This is the foot of a collaborative robot arm; it joins the first joint to a mounting plate. Heights are from the plate, angles from the cable side.
- Plate: four M8 bolts with 16 mm washers on a 132 mm circle at 45°, 135°, 225° and 315°, tightened from above. Two 8 mm pins on the same circle at 90° and 270° stand 7 mm up.
- Joint: a 105.9 mm spigot, 10.5 mm long, seats at 99.1 mm. It has ten radial M4 threads 5.3 mm below the seat, from 18° in steps of 36°, and a 3 mm dowel at 0°, 2.2 mm below, 2.6 mm proud. A seal needs a 113 mm outside there.
- Cable connector: M16x1.5 thread, 10 mm long, at 0°, 15 mm up, on a 24 mm flat.
- Underneath: a 117 mm cover, 1.5 mm thick, three M3x8 screws on a 109 mm circle at 60°, 180° and 300°, and a foam ring 94 to 101.4 mm across, squeezed to 1.3 mm.
- Load: 170 N m, at which a braked joint slips, tilting or turning.
- 4,000 a year.

The tilting moment gives the most loaded bolt about 2 × 170 / (4 × 0.066) = 1,290 N, so access and sealing shape the part more than strength does. It is turned from thick 6061-T6 tube, then milled, drilled and anodised. A casting would still need its lip, foot and floor machined.

The skirt is 149 mm across, just enough to carry the washers, and tapers from 25 mm up to 115 mm below the lip. Four scallops of 16 mm radius open the bolts to a key from above. They leave 10.5 mm under each washer and 10.8 mm of wall to the 94 mm bore.

One pin has a round hole; the other has a radial slot, 10 mm long, which takes up pitch errors. The lip is 3.5 mm thick, enough to sink the M4 heads, with an open slot for the dowel. The cover's recess is 4.5 mm deep, so the screw heads stay clear of the plate, and a step 1.3 mm deeper holds the foam inside the screw circle.

The part in CadQuery (millimetres):

```python
"""Base."""

import cadquery as cq

SHOULDER_HEIGHT = 162.5
PRESS = 0.01
EDGE = 0.4  # lead-in chamfer
METRIC = {
    3: {"pitch": 0.5},
    4: {"clear": 4.5, "sunk": 8.96},
    8: {"clear": 8.5},
}
BAND_WALL = 1
SLIDE_WALL = 0.5
BAND_PROUD = 0.5
HEAD_SINK = 0.2
CLOCK_PIN_SLOT, CLOCK_PIN_SLOT_DEPTH = 3.1, 4.2  # stands out of each spigot, into a slot in the lip

PORT_R, PORT_BORE_R, PORT_LIP = 58, 53, 10.5
PORT_SCREW, PORT_COUNT, PORT_SCREW_AT = 4, 10, 5.3
PORT_SKIN_R = PORT_R - BAND_PROUD
PORT_LIP_R = PORT_R - BAND_WALL - SLIDE_WALL

SEAM = 63.4
BASE_R, BASE_SKIRT, BASE_INSIDE_R = 74.5, 25, 47
BASE_HEIGHT = SHOULDER_HEIGHT - SEAM
BOLT_D = 8
BOLT_CIRCLE_R = 66
BOLT_SEAT = 10.5
BOLT_ANGLES = (45, 135, 225, 315)
SCALLOP_R, SCALLOP_AT = 16, 73.8
DOWEL_D = 8
DOWEL_DEPTH = 7.5
DOWEL_SLOT = 10
FLOOR_R = 59
FLOOR_RECESS = 4.5
FLOOR_CIRCLE_R = 54.5
FLOOR_ANGLES = (60, 180, 300)
FLOOR_TAPPED = 7.5
BASE_GASKET_R, BASE_GASKET_SQUEEZED = 51, 1.3
INLET_THREAD, INLET_Z, INLET_SEAT, INLET_SPOT = 16, 15, 72, 24


def turned(points):
    """A body of revolution about z through (r, z) points."""
    return cq.Workplane("XZ").polyline(points).close().revolve(360, (0, 0, 0), (0, 1, 0))


def tapped(d, depth):
    """A blind thread from z = 0 down, with the drilled room under it."""
    pitch = METRIC[d]["pitch"]
    core, floor = (d - pitch) / 2, -depth - 2 * pitch
    return turned([(0, 1), (d / 2, 1), (d / 2, -depth), (core, -depth), (core, floor), (0, floor - 0.6 * core)])


def countersunk(d, depth, sink=HEAD_SINK):
    """A clearance hole from z = 0 down for an ISO 10642 head that lies sink under the face."""
    mouth, hole = METRIC[d]["sunk"] / 2 + sink, METRIC[d]["clear"] / 2
    return turned([(0, 0.1), (mouth + 0.1, 0.1), (hole, hole - mouth), (hole, -depth), (0, -depth)])


def base_section():
    top, seat = BASE_HEIGHT, FLOOR_RECESS + BASE_GASKET_SQUEEZED
    return [
        (BASE_INSIDE_R, seat),
        (BASE_GASKET_R, seat),
        (BASE_GASKET_R, FLOOR_RECESS),
        (FLOOR_R, FLOOR_RECESS),
        (FLOOR_R, EDGE),
        (FLOOR_R + EDGE, 0),
        (BASE_R - 0.8, 0),
        (BASE_R, 0.8),
        (BASE_R, BASE_SKIRT),
        (PORT_SKIN_R, top - PORT_LIP),
        (PORT_LIP_R, top - PORT_LIP),
        (PORT_LIP_R, top),
        (PORT_BORE_R + EDGE, top),
        (PORT_BORE_R, top - EDGE),
        (PORT_BORE_R, top - PORT_LIP - 0.5),
        (BASE_INSIDE_R, top - PORT_LIP - 4),
    ]


base = turned(base_section())

# bolt seats and holes
scallops = (
    cq.Workplane("XY", origin=(0, 0, BOLT_SEAT))
    .polarArray(SCALLOP_AT, BOLT_ANGLES[0], 360, len(BOLT_ANGLES))
    .circle(SCALLOP_R)
    .extrude(BASE_HEIGHT)
)
bolts = (
    cq.Workplane("XY")
    .polarArray(BOLT_CIRCLE_R, BOLT_ANGLES[0], 360, len(BOLT_ANGLES))
    .circle(METRIC[BOLT_D]["clear"] / 2)
    .extrude(BASE_HEIGHT)
)
base = base.cut(scallops).cut(bolts)

# dowel hole and slot
dowel_hole = cq.Workplane("XY").center(0, BOLT_CIRCLE_R).circle(DOWEL_D / 2 + PRESS).extrude(DOWEL_DEPTH)
dowel_slot = cq.Workplane("XY").center(0, -BOLT_CIRCLE_R).slot2D(DOWEL_SLOT, DOWEL_D + 0.05, 90).extrude(DOWEL_DEPTH)
base = base.cut(dowel_hole).cut(dowel_slot)

# cable inlet
inlet_plane = cq.Workplane("YZ", origin=(INLET_SEAT, 0, INLET_Z))
inlet_spot = inlet_plane.circle(INLET_SPOT / 2).extrude(5)
inlet_thread = (
    cq.Workplane("YZ", origin=(INLET_SEAT, 0, INLET_Z))
    .circle(INLET_THREAD / 2)
    .extrude(-(INLET_SEAT - BASE_INSIDE_R + 2))
)
base = base.cut(inlet_spot).cut(inlet_thread)

# floor screws
floor_thread = (
    tapped(3, FLOOR_TAPPED)
    .rotate((0, 0, 0), (1, 0, 0), 180)
    .translate((FLOOR_CIRCLE_R, 0, FLOOR_RECESS))
)
for angle in FLOOR_ANGLES:
    base = base.cut(floor_thread.rotate((0, 0, 0), (0, 0, 1), angle))

# the countersinks and the dowel's slot in the coupling's lip
lip_slot = (
    cq.Workplane("XY")
    .box(PORT_LIP_R - PORT_BORE_R + 2, CLOCK_PIN_SLOT, CLOCK_PIN_SLOT_DEPTH, centered=(False, True, False))
    .translate((PORT_BORE_R - 1, 0, BASE_HEIGHT - CLOCK_PIN_SLOT_DEPTH))
)
base = base.cut(lip_slot)
lip_screw = (
    countersunk(PORT_SCREW, PORT_LIP_R - PORT_BORE_R + 0.4)
    .rotate((0, 0, 0), (0, 1, 0), 90)
    .translate((PORT_LIP_R, 0, BASE_HEIGHT - PORT_SCREW_AT))
)
for k in range(PORT_COUNT):
    base = base.cut(lip_screw.rotate((0, 0, 0), (0, 0, 1), (k + 0.5) * 360 / PORT_COUNT))

result = base
```
